The hinge of a drone's folding arm needs a bearing at each side of its aluminium knuckle, 1,600 pieces a year. The knuckle is 22 mm wide with a 6 mm bore right through, in an ear of 5.7 mm radius, and it swings between fork cheeks 23.2 mm apart. The steel pin measures 3.97 mm. In flight the pin carries about 395 N, shared by two bearings, while the joint stands still; it turns 90 degrees by hand a few times a day. Dust is usual and nobody will oil it.

A slow, dry, dusty joint suits acetal, turned and reamed from rod. Each bush is 9.5 mm long, so two of them line 19 of the knuckle's 22 mm. The pressure is 198 N / (4 x 9.5), about 5 MPa, which is low for acetal.

The shank is 6.04 mm for a light press in the 6 mm bore. Pressing closes the inside by about as much, so I ream it to 4.05 mm, and it runs on the pin with 0.04 mm of play. A chamfer at the shank's end starts it straight.

A flange 8 mm across and 0.5 mm thick keeps aluminium off aluminium at the cheeks. Two flanges make the knuckle 23 mm wide and leave 0.1 mm a side, enough to swing freely without rocking. The flange stays well inside the ear's outline.

CAD program (FreeCAD, mm):

```python
"""Fold bush."""

import FreeCAD as App
import Part
from FreeCAD import Vector

FOLD_PIN = 4
FOLD_BUSH = (6, 9.5, 8, 0.5)  # outside, length, flange, flange thickness
BUSH_FIT = 0.04  # pressed in, a bush's bore closes by as much


def bush_profile(pin, outside, length, flange, thick):
    """The flange stands on z = 0."""
    r, shank = pin / 2 + 0.025, (outside + BUSH_FIT) / 2
    return [(r, thick), (r, -length), (shank - 0.3, -length), (shank, 0.5 - length), (shank, 0), (flange / 2, 0), (flange / 2, thick)]


profile = bush_profile(FOLD_PIN, *FOLD_BUSH)

points = [Vector(x, 0, z) for x, z in profile]
face = Part.Face(Part.makePolygon(points + points[:1]))
piece = face.revolve(Vector(0, 0, 0), Vector(0, 0, 1), 360)

result = Part.makeSolid(piece.Shells[0])
Part.show(result)
```
